The end of a pivot shaft, with its thread, shows in the open face of a 105 mm nut close to the floor of a simulator hall. This part closes that opening against dirt and mop water. The thread is 68 mm across and the shaft ends 1 mm below the nut's face. Six M4 threads, 7 mm deep, lie on an 80 mm circle, and M4 x 8 screws are used. Spanner slots cut into the same face begin 47 mm from the centre and should stay open. It carries no load beyond a kick from a shoe. Yearly need: 360.

A flat disc is enough, since the shaft's end lies below the face. I make it 92 mm across. That stops 1 mm short of the spanner slots and leaves 3.75 mm of metal outside the screw holes.

The sheet is 3.04 mm thick, which takes a kick without denting on to the thread and leaves almost 5 mm of an M4 x 8 screw in the nut. The holes are 4.5 mm, so six screws find their threads without reaming.

It gets wet and scuffed where paint would soon chip, so it is stainless 304, left bare. Laser cutting gives outline and holes in one go and needs no tool, which suits a few hundred a year. Only the edges are broken afterwards.

The model, in CadQuery:

```python
"""Nut cover."""

import cadquery as cq

CLEARANCE = {3: 3.4, 4: 4.5, 5: 5.5, 6: 6.6, 8: 9, 10: 11, 12: 13.5, 16: 17.5, 20: 22, 24: 28}

NUT_COVER_D = 92
NUT_COVER_T = 3.04

result = (
    cq.Workplane("XY")
    .circle(NUT_COVER_D / 2)
    .polarArray(80 / 2, 0, 360, 6)
    .circle(CLEARANCE[4] / 2)
    .extrude(NUT_COVER_T)
)
```
